Under a robotic mower a disc with three blades spins at 3,000 rpm. This guard surrounds it and rises and falls with it. Datum: the disc's axis, at the blades' underside.

- Above: the motor cup's flat foot at 30 mm, with four 2.3 mm pilot holes on a 60 mm circle, ahead, behind, left and right.
- The guard must pass over a 44 mm hub.
- The disc is 190 mm across and reaches up to 11 mm. The blade tips sweep 110.4 mm radius.
- Room: the chassis deck at 35 mm, a wall 138 mm behind, cooling fins from 145 mm ahead. Casters sweep 62 mm round points 148 mm ahead and 118 mm to each side.
- Standing grass enters from the front; shoes stay out.
- It rides over roots and stones, pushed with up to 142 N.
- Wet grass, grit, sun. 20,000 a year.

I make a bell with a wall of about 3 mm, 118 mm in radius at its lower edge. That leaves about 4 mm round the blade tips, and the edge hangs 4 mm below the blades.

The front has eight inlets, 18 mm wide and 15 mm high, so grass stands up before it is cut. Five skids between them reach out to 142 mm radius. Their ramps start 13 mm above the blades and run down to the lower edge, so a stone lifts the nose instead of meeting the disc.

The outermost bar between the inlets, 72 mm to each side, has no skid, and a stone that comes between the last skid and a caster pushes on it alone. Bare, it would be too weak: of 142 N, 111 N bend it inward, and 111 N x 15 mm / 14.6 mm³ is about 114 MPa, where PP-GF30 breaks at about 80 MPa, so it could snap off into the blades. Each of these two bars therefore has a rib on its outside, about 4 mm thick at its foot, from the lower edge up on to the bell and out to 123 mm radius. With it the stress is 111 N x 15 mm / 70 mm³, about 24 MPa, and the rib stays 4 mm clear of the casters.

PP-GF30 is stiff, takes up almost no water and suits injection moulding at this volume. The inlets are open at the bottom, so the core forms them without slides. The skids run on to the seat as ribs and carry the push; nine more stiffen the bell. All clear the deck by 2 mm. The 48 mm hole passes the hub, and four screws hold the guard to the cup.

The part in FreeCAD (millimetres):

```python
"""Blade guard. Open in front, so that the grass stands up before the blades. Skids between the inlets lift the mower's nose over a root or a stone; once both casters have dropped in their sockets, sensors stop the blades."""

import math
import FreeCAD as App
import Part
from FreeCAD import Vector

DRAFT = 1
SIDES = (1, -1)  # left, right
CLEAR3 = 3.4
RIB_ROOT = 0.8  # radius at the foot of a rib
GUARD_RIM, GUARD_COMB, GUARD_PITCH, GUARD_INLET, SKID_R = -4, 4, 24, 11, 142  # lower edge; inlets on each side, their pitch and top; the skids' reach
CUP_FLOOR = 30
GUARD_PCD = 60
GUARD_R = 118
GUARD_T = 3
GUARD_GATE = (-45, 0)  # a pad for the sprue
BAR_RIB_X, BAR_RIB_R = 60, 123  # ribs on the outermost bars: where they start on the bell, and their reach, 4 clear of the casters
SEAM = 165  # between two ribs
ORIGIN, UP = Vector(0, 0, 0), Vector(0, 0, 1)


def both(points):
    return [(p[0], side * p[1], *p[2:]) for p in points for side in SIDES]


def around(d, count, first=0, at=(0, 0)):
    turns = [math.radians(first + k * 360 / count) for k in range(count)]
    return [(at[0] + d / 2 * math.cos(a), at[1] + d / 2 * math.sin(a)) for a in turns]


def slope(degrees):
    return math.tan(math.radians(degrees))


def rect(x0, x1, y0, y1):
    return [(x0, y0), (x1, y0), (x1, y1), (x0, y1)]


def polygon_face(points):
    return Part.Face(Part.makePolygon(points + points[:1]))


def drafted(outline, z0, z1, draft=DRAFT):
    """The convex outline extruded from z0 up to z1, narrowing by the draft."""
    inset = (z1 - z0) * slope(draft)
    low = [Vector(x, y, z0) for x, y in outline]
    top = []
    for before, at, after in zip(low[-1:] + low[:-1], low, low[1:] + low[:1]):
        a, b = (at - before).normalize(), (after - at).normalize()
        top.append(at + (b - a) * (inset / abs(a.cross(b).z)) + Vector(0, 0, z1 - z0))
    faces = [polygon_face(low), polygon_face(top)]
    for i in range(len(low)):
        faces.append(polygon_face([low[i - 1], low[i], top[i], top[i - 1]]))
    return Part.Solid(Part.Shell(faces))


def holes(points, d, z0, z1):
    return [Part.makeCylinder(d / 2, z1 - z0, Vector(x, y, z0)) for x, y in points]


def spun(*profile):
    """A profile of (radius, z) revolved about Z."""
    face = polygon_face([Vector(r, 0, z) for r, z in profile])
    return face.revolve(ORIGIN, UP, 360).rotated(ORIGIN, UP, SEAM)


def corners(part):
    """The edges where two faces meet in a sharp inside corner."""
    found = []
    for edge in part.Edges:
        faces = part.ancestorsOfType(edge, Part.Face)
        if len(faces) != 2:
            continue
        middle = edge.valueAt(sum(edge.ParameterRange) / 2)
        a, b = [f.normalAt(*f.Surface.parameter(middle)) for f in faces]
        if math.degrees(a.getAngle(b)) > 25 and part.isInside(middle + (a - b) * 0.01, 1e-6, False):
            found.append(edge)
    return found


def guard_face():
    """The guard's upper face, from its seat on the cup to past its lower edge."""
    return [(42, CUP_FLOOR), (GUARD_R - 10, 21), (GUARD_R - 2, 14), (GUARD_R + 1, GUARD_RIM - 9)]


def line(start, end):
    return Part.LineSegment(start, end).toShape()


def knuckle(before, at, after, radius):
    """Start, middle and end of the arc that rounds a corner."""
    a, b = (before - at).normalize(), (after - at).normalize()
    half = a.getAngle(b) / 2
    reach = radius / math.tan(half)
    return at + a * reach, at + (a + b).normalize() * (radius / math.sin(half) - radius), at + b * reach


def guard_outline(profile, radius):
    """From the axis over the cup's seat, out and down through the profile, rounded at its two knuckles."""
    seat, upper, lower, rim = [Vector(x, 0, z) for x, z in profile]
    a = knuckle(seat, upper, lower, radius)
    b = knuckle(upper, lower, rim, radius)
    return [
        line(Vector(0, 0, seat.z), seat),
        line(seat, a[0]),
        Part.Arc(*a).toShape(),
        line(a[2], b[0]),
        Part.Arc(*b).toShape(),
        line(b[2], rim),
    ]


def guard_body(outline, seam=SEAM):
    """The outline closed along its foot and revolved about Z, with the seam at the given angle."""
    start, end = outline[0].Vertexes[0].Point, outline[-1].Vertexes[-1].Point
    foot = Part.makePolygon([end, Vector(start.x, 0, end.z), start])
    face = Part.Face(Part.Wire(outline + foot.Edges))
    body = face.revolve(ORIGIN, UP, 360)
    return body.rotated(ORIGIN, UP, seam) if seam else body


t, r, ramp, blank = GUARD_T, GUARD_R, (SKID_R, GUARD_INLET + 2), guard_face()[-1][1]

# The bell in two rings, so that the seam of the outer one lies under the middle bar
outline = guard_outline(guard_face(), 2 * t)
joint = outline[1].Vertexes[-1].Point
crown = guard_body(outline[:2] + [line(joint, Vector(joint.x, 0, blank))])
skirt = guard_body(outline[2:], 0)

ribs = [
    drafted(rect(x, SKID_R, y - 2.1, y + 2.1), blank, CUP_FLOOR + 4)
    for x, y in [(44, 0), *both([(38, GUARD_PITCH), (20, 2 * GUARD_PITCH)])]
]
# The outermost bars have no skid: a rib keeps a stone from breaking them off into the blades
bar = [3 * GUARD_PITCH + v for v in (-2.1, 2.1)]
bar_rib = [(BAR_RIB_X, bar[0]), *((math.sqrt(BAR_RIB_R ** 2 - y ** 2), y) for y in bar), (BAR_RIB_X, bar[1])]
ribs += [drafted([(x, side * y) for x, y in bar_rib], blank, CUP_FLOOR + 4) for side in SIDES]
for turn in range(60, 330, 30):
    ribs.append(drafted(rect(44, r - 6, -1.3, 1.3), 14, CUP_FLOOR + 4).rotated(ORIGIN, UP, turn))

guard = crown.multiFuse([skirt] + ribs).removeSplitter().Solids[0]
guard = guard.makeFillet(RIB_ROOT, corners(guard))
guard = guard.common(spun((0, CUP_FLOOR + 3), (42, CUP_FLOOR + 3), (r - 12, 29), (SKID_R - 0.1, ramp[1] + 3), ramp, (r + RIB_ROOT, GUARD_RIM), (0, GUARD_RIM)))
guard = guard.cut(guard_body(guard_outline([(42, CUP_FLOOR - t), (r - 11.2, 21 - t), (r - 4.8, 12.6), (r - 2, blank)], t)))

inlets = [
    drafted(rect(40, r + 1, y - GUARD_PITCH / 2 + 3, y + GUARD_PITCH / 2 - 3), GUARD_RIM, GUARD_INLET, 3)
    for y in ((k + 0.5) * GUARD_PITCH for k in range(-GUARD_COMB, GUARD_COMB))
]
guard = guard.cut(inlets)

gate = Part.makeCone(4.2 / 2 + 5 * slope(DRAFT), 4.2 / 2, 5, Vector(*GUARD_GATE, CUP_FLOOR - 2))
guard = guard.fuse(gate)
guard = guard.cut(holes([(0, 0)], 48, CUP_FLOOR - t, CUP_FLOOR) + holes(around(GUARD_PCD, 4), CLEAR3, CUP_FLOOR - t, CUP_FLOOR))

result = guard
Part.show(result)
```
